- Two bushes carry the folding arm of a drone on its pivot pin. They also brake the fold, so that an arm that is let go sinks slowly.
- Seat: a 7.0 mm bore in an aluminium sleeve, open from the side; up to 12 mm deep is free.
- Pin: 4.96 mm, stainless steel.
- Side faces: exactly 1.0 mm lies between the sleeve's side and what presses on the bush, which is an 8 mm pin head at one end and a flat aluminium cheek at the other.
- The sleeve's end round the bore has a 6 mm radius; nothing may stand out beyond it.
- Loads: 0.63 kN radial on each bush in a hard landing, and 1.45 kN of constant axial clamping.
- Motion: 90° by hand, a few times a day; about 3 N m of friction is wanted from the pair.
- No lubrication; rain and dust, −20 to 50 °C.
- 600 a year.

A good plain bearing would have too little friction here, and a metal one could seize when dry. Phenolic laminate runs dry, bears high pressure and grips like a brake lining. With a friction coefficient near 0.3, 1.45 kN on the two faces gives about 3 N m; a test must confirm it.

The flange is 11 mm across, just inside the sleeve's rounded end, and 1 mm thick to fill the gap. The worst face is under the 8 mm pin head: 1.45 kN on about 30 mm² is at most 48 MPa. The bore is 7 mm long, so the radial load gives 0.63 kN / (5 × 7 mm) = 18 MPa.

The body is 7.05 mm for a press fit and tapers at its end to start straight. The bore is 5.03 mm, which leaves the pin free after pressing. Each bush is turned and bored from rod, then parted off and faced.

The part in build123d (millimetres):

```python
"""Pivot bush. Bearing and brake lining in one, pressed into the sleeve."""

from build123d import *

PIVOT_D = 5
PIVOT_BUSH, PIVOT_FLANGE = (7, 7), (11, 1)

(outside, long), (flange, thick) = PIVOT_BUSH, PIVOT_FLANGE
bore, tight, end = PIVOT_D / 2 + 0.015, outside / 2 + 0.025, thick - long
with BuildPart() as bush:
    with BuildSketch(Plane.XZ):
        Polygon((bore, end), (tight - 0.4, end), (tight, end + 0.7), (tight, 0), (flange / 2, 0), (flange / 2, thick - 0.4), (flange / 2 - 0.4, thick), (bore, thick), align=None)
    revolve(axis=Axis.Z)

result = bush.part
```
